- Fixed half of a drone arm's folding joint. The outer arm folds 97 degrees down; a hand-screwed sleeve locks it straight.
- Datum: the arm's axis, x = 0 above the pivot, x outward.
- Inner arm: ends at -16 in a glued liner, from 47.0 mm diameter at -48 to 46.3 at -16. 4 mm rivets at -25 (top, sides) and -40 (top); M4 cross bolt at -40.
- Pivot: 6 mm screw, 30 below the axis, through a tongue 24 wide over its bushes.
- The outer arm's knuckle, about 46 mm in diameter, swings in from below and presses upward at x = 65.
- Sleeve: bore 52.6, thread groove 56.4, pitch 7, three turns from x = 28.
- A buffer 12 x 20 x 8 behind the pivot stops the folded arm.
- Thrust moment 71 N m; a falling arm brings 6 J.
- Outdoors, wet. 1,800 a year.

Thread, shell and pivot ears in one piece call for a moulding; PA6-GF30 has the stiffness and doesn't corrode.

The body is a 52 mm tube with a 54 mm ring at its inner end. Beyond the pivot it becomes a shell, open underneath so that the knuckle can swing in. The moment presses the knuckle into its roof with 71 N m / 65 mm = 1.1 kN. The roof is only about 2.2 mm thick there, but the closed sleeve surrounds it. Three ribs of coarse thread reach 56 mm, over the upper part only.

Two 3 mm ears stand 24.1 mm apart. Their 13 mm bosses reach 21 mm to each side, and ribs carry them up into the shell. Between the ears is a flat seat for the buffer. If that gives 3.5 mm, a falling arm peaks near 3.4 kN, so this corner should be inspected after a fall.

The mould splits along the arm, with a slide at each end. Rivet and pivot holes are drilled in a jig, to line up truly.

The part in FreeCAD (millimetres):

```python
"""Hinge socket."""

import math
import FreeCAD as App
import Part
from FreeCAD import Vector

HINGE_DROP = 30
DRAFT = math.tan(math.radians(0.6))
M4_CLEAR = 4.5
RIVET_HOLE = 4.1
RING_X = -48
SOCKET_X = -32
SHELL_END_X = 68
SHELL_EDGE_Z = -7
RING_D, SOCKET_D, SEAT_D = 54, 52, 46
RING_HOLES_X = -40
SOCKET_RIVET_X = -25
THREAD_D = 56
PITCH = 7
THREAD_X = 28
THREAD_TURNS = 3
THREAD_ROOT = 3.2
THREAD_CREST = 1.2
PIVOT_D, BOSS_R, EAR_Y, EAR_T, EAR_OUT, EAR_BACK, EAR_LOW = 6, 6.5, 12.06, 3, 21, -24, -41
EAR_FRONT, EAR_RELIEF = 6, 2.5  # each ear reaches to the front of its boss; there its top has fallen away, clear of the swinging knuckle
HANGERS, HANGER_LEAN = ((-3.2, 0, 5), (2.6, EAR_FRONT + 1, 0)), 13  # the ears' upright ribs, from the pivot: back, front, foot
PIVOT_CORE_D = 5.6
EYE_R = 8
HEEL_DROP = 4
BUFFER = (12, 20, 8)
SLEEVE_D = 61

ORIGIN = Vector(0, 0, 0)
X_AXIS, Y_AXIS, Z_AXIS = Vector(1, 0, 0), Vector(0, 1, 0), Vector(0, 0, 1)


def polar(r, angle):
    return r * math.cos(math.radians(angle)), r * math.sin(math.radians(angle))


def both_sides(half):
    """An outline from its half at positive x."""
    return [*half, *((-x, y) for x, y in reversed(half))]


def anticlockwise(corners):
    area = sum(a[0] * b[1] - a[1] * b[0] for a, b in zip(corners, [*corners[1:], corners[0]]))
    return list(corners)[::1 if area > 0 else -1]


def outline(points):
    """A closed polygon."""
    points = [Vector(*p) for p in points]
    return Part.makePolygon([*points, points[0]])


def turned(points, axis=Z_AXIS):
    """A solid of revolution from (radius, station) points."""
    corners = [(r, 0, s) if axis == Z_AXIS else (s, 0, r) for r, s in points]
    return Part.Face(outline(corners)).revolve(ORIGIN, axis, 360)


def rod(start, way, d, length):
    return Part.makeCylinder(d / 2, length, start, way)


def drill(shape, holes):
    """Cuts jig-drilled holes: (place, way, diameter, depth)."""
    return shape.cut([rod(Vector(*at) - Vector(*way), Vector(*way), d, depth + 2) for at, way, d, depth in holes])


def tapered(corners, height, angle=1.0):
    """A drafted pad on a polygon in x and z, from the parting towards -y."""
    corners = anticlockwise(corners)
    inset = height * math.tan(math.radians(angle))
    foot = [Vector(x, 0, z) for x, z in corners]
    top = []
    for i, corner in enumerate(foot):
        before = (corner - foot[i - 1]).normalize()
        after = (foot[(i + 1) % len(foot)] - corner).normalize()
        n1, n2 = Vector(-before.z, 0, before.x), Vector(-after.z, 0, after.x)
        top.append(corner + (n1 + n2) * (inset / (1 + n1.dot(n2))) + Vector(0, -height, 0))
    faces = [Part.Face(outline(foot[::-1])), Part.Face(outline(top))]
    for i in range(len(foot)):
        j = (i + 1) % len(foot)
        faces.append(Part.Face(outline([foot[i], foot[j], top[j], top[i]])))
    return Part.makeSolid(Part.Shell(faces))


def round_the_arm(x, angle, r):
    """A point on a tube along x, and the way into the tube there; angle 90 is the top."""
    y, z = polar(1, angle)
    return (x, r * y, r * z), (0, -y, -z)


RIVET_ANGLES = (0, 90, 180)
SOCKET_RIVETS = [round_the_arm(SOCKET_RIVET_X, a, SOCKET_D / 2) for a in RIVET_ANGLES]
RING_RIVET = round_the_arm(RING_HOLES_X, 90, RING_D / 2)
RING_BOLT = round_the_arm(RING_HOLES_X, 0, RING_D / 2)
INNER_TUBE_HOLES = [*((*place, RIVET_HOLE, 12) for place in (*SOCKET_RIVETS, RING_RIVET)), (*RING_BOLT, M4_CLEAR, RING_D)]
PIVOT_HOLE = ((0, EAR_OUT, -HINGE_DROP), (0, -1, 0), PIVOT_D + 0.1, 2 * EAR_OUT)


def socket_radius(x):
    """Of the socket's drafted bore."""
    return SEAT_D / 2 + 0.05 - x * DRAFT


def thread_arc(x, start, span, play):
    """A stretch of the lock thread, from the angle start; it passes the top of the arm at x."""
    root, crest = SOCKET_D / 2, THREAD_D / 2 + play
    flare = (THREAD_ROOT - THREAD_CREST) / (THREAD_D - SOCKET_D)
    wide, narrow = THREAD_ROOT / 2 + play + 0.5 * flare, THREAD_CREST / 2 + play - play * flare
    path = Part.Wire(Part.makeHelix(PITCH, PITCH * span / 360, root))
    section = outline([(root - 0.5, 0, -wide), (crest, 0, -narrow), (crest, 0, narrow), (root - 0.5, 0, wide)])
    along = App.Placement(Vector(x + PITCH * (start - 90) / 360, 0, 0),
                          App.Rotation(X_AXIS, start) * App.Rotation(Vector(1, 1, 1), 120))
    return path.makePipeShell([section], True, True).transformed(along.toMatrix())


def at_pivot(shape):
    """Lays a shape from the z axis onto the pivot's axis."""
    return shape.rotated(ORIGIN, X_AXIS, 90).translated(Vector(0, 0, -HINGE_DROP))


def pivot_boss(r, reach):
    """Round the pivot, drafted from the parting to both sides."""
    end = r - 0.014 * reach
    return at_pivot(turned([(0, -reach), (end, -reach), (r, 0), (end, reach), (0, reach)]))


def pivot_core(d):
    """A pivot hole as it is moulded, before it is drilled in line."""
    r, end = d / 2, EAR_OUT + 0.5
    return at_pivot(turned([(0, -end), (r, -end), (r - 0.3, 0), (r, end), (0, end)]))


def socket_bore():
    """The seat of the bush, and the room of the knuckle's tail."""
    lead_in = socket_radius(RING_X + 0.5)
    return turned([(0, RING_X - 1), (lead_in + 1.5, RING_X - 1), (lead_in, RING_X + 0.5), (socket_radius(0.1), 0), (0, 0)], X_AXIS)


def socket_channel():
    """The room that the knuckle swings into: round above, and open below from the ears' front on."""
    r, end, low = SEAT_D / 2 + 0.15, SHELL_END_X + 1, EAR_LOW - 6
    front, wide = r + EAR_FRONT * DRAFT, r + end * DRAFT

    def trough(x, half, arc):
        return Part.Wire([arc, Part.makeLine(Vector(x, half, 0), Vector(x, -half, 0))])

    roof = Part.Face(outline([(0, 0, 0), (0, r, 0), (end, wide, 0), (end, 0, 0)])).revolve(ORIGIN, X_AXIS, 180)
    round_arc = Part.Arc(Vector(0, -r, 0), Vector(0, 0, -r), Vector(0, r, 0)).toShape()
    ellipse = Part.Ellipse(Vector(EAR_FRONT, 0, r + EAR_RELIEF), Vector(EAR_FRONT, -front, 0), Vector(EAR_FRONT, 0, 0))
    deep_arc = ellipse.toShape(math.pi / 2, 3 * math.pi / 2)
    relief = Part.makeLoft([trough(0, r, round_arc), trough(EAR_FRONT, front, deep_arc)], True, True)
    opening = Part.Face(outline([(EAR_FRONT, front, 0), (end, wide, 0), (end, -wide, 0), (EAR_FRONT, -front, 0)])).extrude(Vector(0, 0, low))
    return roof.fuse([relief, opening])


BUFFER_TOP = -HINGE_DROP - HEEL_DROP + BUFFER[2]


def ear_gap():
    """Between the ears: the buffer's flat seat behind, the room of the tongue's eye before it, and a lead-in at the front."""
    back, eye, seat, low = EAR_BACK + 2.5, -EYE_R - 0.6, BUFFER[1] / 2, EAR_LOW - 2

    def section(x, roof, flare=0):
        half, rise = EAR_Y + x * DRAFT * 0.9 + flare, (x - back) * DRAFT * 0.9
        corners = both_sides([(half, low), (half, roof + rise), *([(seat, BUFFER_TOP + rise)] if roof < -20 else [])])
        return outline([(x, y, z) for y, z in corners])

    rear = Part.makeLoft([section(x, -23) for x in (back, eye)], True, True)
    front = Part.makeLoft([section(eye, -16), section(BOSS_R - 2, -16), section(BOSS_R + 1, -16, 1)], True, True)
    return rear.fuse(front)


def hanger(back, front, foot):
    """A pair of ribs that carry the pivot's bosses; their edges lean outward and run out into the shell."""
    low = foot - HINGE_DROP
    pads = both_faces(((back, low), (front, low), (front, SHELL_EDGE_Z), (back, SHELL_EDGE_Z)), SOCKET_D / 2, 0.8)

    def edge(z):
        return EAR_OUT - 0.3 + (z - BOSS_R + HINGE_DROP) * math.tan(math.radians(HANGER_LEAN)), z

    corners = both_sides([edge(low - 1), edge(0)])
    room = Part.Face(outline([(back - 1, y, z) for y, z in corners])).extrude(Vector(front - back + 2, 0, 0))
    return pads[0].fuse(pads[1]).common(room)


def socket_moulding():
    ribs = [thread_arc(THREAD_X + n * PITCH, -25, 230, 0) for n in range(THREAD_TURNS)]
    top, rib = -12, 2.3
    plate = [(EAR_BACK, top), (EAR_BACK, EAR_LOW), (-3.5, EAR_LOW), (1, -HINGE_DROP - 4), (EAR_FRONT + 1, -HINGE_DROP), (EAR_FRONT + 1, top)]
    webs = ([(EAR_BACK, top), (EAR_BACK, EAR_LOW), (-3.5, EAR_LOW), (-0.6, -HINGE_DROP - 6.5), (-2.6, -HINGE_DROP - 5.2), (-4.6, EAR_LOW + rib), (EAR_BACK + rib, EAR_LOW + rib), (EAR_BACK + rib, top)],
            [(-5, -HINGE_DROP + 0.6), (-4.2, -HINGE_DROP + 2.8), (EAR_BACK + 5, top), (EAR_BACK + 2.4, top)])
    ears = [hanger(*place) for place in HANGERS]
    for corners, width in ((plate, EAR_Y + EAR_T), *((web, EAR_OUT - 2) for web in webs)):
        ears += both_faces(corners, width, 0.8)
    socket = turned([(0, RING_X), (RING_D / 2 - 0.6, RING_X), (RING_D / 2, RING_X + 0.6), (RING_D / 2, SOCKET_X - 1), (SOCKET_D / 2, SOCKET_X),
                     (SOCKET_D / 2, SHELL_END_X - 0.6), (SOCKET_D / 2 - 0.6, SHELL_END_X), (0, SHELL_END_X)], X_AXIS)
    socket = socket.multiFuse(ribs)
    socket = socket.multiFuse(ears)
    socket = socket.cut(socket_channel())
    below = [(EAR_FRONT, -11), (EAR_FRONT, EAR_LOW), (SHELL_END_X + 1, EAR_LOW), (SHELL_END_X + 1, SHELL_EDGE_Z), (EAR_FRONT + 4, SHELL_EDGE_Z)]
    socket = socket.cut(Part.Face(outline([(x, -SLEEVE_D, z) for x, z in below])).extrude(Vector(0, 2 * SLEEVE_D, 0)))
    socket = socket.fuse(pivot_boss(BOSS_R, EAR_OUT))
    socket = socket.cut([socket_bore(), ear_gap(), pivot_core(PIVOT_CORE_D)])
    return socket.removeSplitter()


def both_faces(corners, height, angle):
    """Two drafted pads on an outline in x and z, from each side of the parting outward."""
    pad = tapered(corners, height, angle)
    return [pad, pad.mirror(ORIGIN, Y_AXIS)]


moulding = socket_moulding()
result = drill(moulding, [*INNER_TUBE_HOLES, PIVOT_HOLE])
Part.show(result)
```
